- Closes the back of a delivery robot's chassis, and comes off whenever the battery is changed.
- Datum: the centre line, and the chassis's lower rear edge; heights run up the rear face, which leans 11 degrees. Sizes in mm.
- Chassis: outer faces at x ±177, with rounded bends that begin at ±168. Its flanges offer M5 threads at x ±155, 16 and 177 up.
- Depth sensor: 40 × 20, centred at x 0, 177 up. Its 10 mm window lies 1.5 behind the plate's inner face and sees 60 degrees.
- Air must reach the motor space; a splash shield, 282 wide, covers the inside from 110 to 204 up.
- A small block on the inside presses the 5 kg battery lightly into a foam pad.
- Spray, grit and stones.
- 30 needed yearly.

A flat cover that is often taken off should be one plain sheet. I laser-cut it from 3 mm 5052 and powder-coat it; there are no bends.

It is 340 × 216 mm, so its edges stay 7 mm inside the chassis's outer faces. Four 5.5 mm holes meet the M5 threads, 15 mm from the side edges.

Three slots, each 21 mm high, lie in a row at the upper screws' height, within the shield's cover. The middle one is 47 mm long and serves the sensor. Its window lies 4.5 mm behind the outer face, so the view needs 5 + 4.5 × tan 30° = 7.6 mm above and below centre, and the slot gives 10.5. The two outer slots are 71 mm long and let air in. The 41 mm bridges between them keep the sheet stiff.

The model, in build123d:

```python
"""Rear plate, drawn lying on its inner face: x runs across from the centre line, y up the plate from its lower edge, z outward.

REAR_Y and CHASSIS_Z place that lower edge in the robot, from the floor under the drive axle.
"""

from functools import cache
from build123d import *

SIDES = {1: "Right", -1: "Left"}
CLEAR = {3: 3.4, 4: 4.5, 5: 5.5, 6: 6.6, 10: 11}  # clearance holes, ISO 273


def polar(r, degrees):
    return Vector(r, 0).rotate(Axis.Z, degrees)


CHASSIS_Z = 47
SHEET = 3
REAR_Y = -101
REAR_LEAN = 11
FLANGE_X = 155
PANEL_HALF = 170
PLATE_H, PLATE_SCREWS = 216, (16, 177)  # measured up the leaning rear plate
VENT_H, VENTS = 21, ((-100, 71), (0, 47), (100, 71))  # middle and length of each slot


def on(frame, points, z=0.0, turned=False):
    return [frame * Pos(*tuple(p)[:2], z) * Rot(180 * turned, 0, 0) for p in points]


def rear_face(up, inward=0.0):
    """(y, z) at a distance up the leaning rear plate and inward from its face."""
    return Vector(REAR_Y, CHASSIS_Z) + polar(up, 90 + REAR_LEAN) + polar(inward, REAR_LEAN)


PLATE_AT = Location(Plane((0, *tuple(rear_face(0, SHEET))[:2]), x_dir=(1, 0, 0), z_dir=(0, *tuple(polar(-1, REAR_LEAN))[:2])))


def plate_screws(side):
    return on(PLATE_AT, [(side * FLANGE_X, up) for up in PLATE_SCREWS], SHEET)


def both(spots):
    return [place for side in SIDES for place in spots(side)]


def pierce(frame, spots, d, reach=9):
    """Holes at places of the product, in the piece that is being built and will stand at frame."""
    with Locations(*(frame.inverse() * place for place in spots)):
        Cylinder(d / 2, 2 * reach, mode=Mode.SUBTRACT)


@cache
def make_rear_plate():
    with BuildPart() as plate:
        with BuildSketch():
            with Locations((0, PLATE_H / 2)):
                RectangleRounded(2 * PANEL_HALF, PLATE_H, 3)
            for x, length in VENTS:
                with Locations((x, PLATE_SCREWS[1])):
                    SlotOverall(length, VENT_H, mode=Mode.SUBTRACT)
        extrude(amount=SHEET)
        pierce(PLATE_AT, both(plate_screws), CLEAR[5])
    return plate.part


result = make_rear_plate()
```
